A window-washing brush is built up from 169 equal discs that fill 1,014 mm of a turning core. With 50 brushes a year, that makes 8,450 discs.

- Core: 100 mm outside, with three keyways at 120 degrees, 12 mm wide, their floors 45 mm from the axis.
- The axis runs 110 mm from the glass. Panes may lie 50 mm deeper, and the washer may drift 20 mm off.
- Nearest fixed metal: 189 mm from the axis.
- The washer is pressed on only lightly. Laying the whole brush back against flush glass may take no more than 3 N.
- The full width must be wiped, without stripes.
- Up to 60 rpm, both ways, in purified water; the glass must not be scratched.

Reach asks for 110 + 50 + 20 = 180 mm of radius, and the metal allows 189. I set 186 mm.

A limit of 3 N over a metre of brush rules out anything stiff. Each disc is 6 mm foam with 16 fingers, only 3 mm wide and 124 mm long. I estimate 2 to 3 N for the whole brush; a trial with the chosen foam has to confirm it. Closed cells keep the foam from soaking up water and growing heavy.

The discs lie face to face, so no strip is missed. Three keys let each disc go on a third of a turn from the last. Sixteen doesn't divide by three, so the fingers of neighbouring discs fall between each other.

The bore has 0.3 mm of play round the core. About 11 mm of solid ring joins the fingers. At 8,450 a year a steel-rule die pays, and it cuts outline and bore in one stroke.

CAD program (OpenSCAD, mm):

```openscad
// Finger disc.

$fn = 192;

BRUSH_R = 186;  // limp fingers: an estimated 2 to 3 N lays the whole brush back against flush glass
FINGERS = 16;
FINGER_ROOT_R = 62;
FINGER_W = 3;
DISC_T = 6;
CORE_D = 100;
CORE_PLAY = 0.3;
KEYWAYS = 3;  // car-wash core: three keyways at 120 degrees
KEYWAY_W = 12;
KEYWAY_FLOOR = 45;

function polar(r, angle) = [r * cos(angle), r * sin(angle)];

// The hole of everything that is stacked on the core.
module keyed_bore() {
    difference() {
        circle(CORE_D / 2 + CORE_PLAY);
        for (i = [0 : KEYWAYS - 1])
            rotate(360 * i / KEYWAYS)
                translate([KEYWAY_FLOOR + CORE_PLAY, -KEYWAY_W / 2 + CORE_PLAY])
                    square([KEYWAY_W, KEYWAY_W - 2 * CORE_PLAY]);
    }
}

module finger_outline() {
    finger = [
        [FINGER_ROOT_R, -FINGER_W / 2],
        [BRUSH_R, -FINGER_W / 2],
        [BRUSH_R, FINGER_W / 2],
        [FINGER_ROOT_R, FINGER_W / 2]
    ];
    polygon([
        for (i = [0 : FINGERS - 1], p = finger)
            polar(norm(p), atan2(p[1], p[0]) + 360 * i / FINGERS)
    ]);
}

module disc() {
    linear_extrude(DISC_T)
        difference() {
            finger_outline();
            keyed_bore();
        }
}

disc();
```
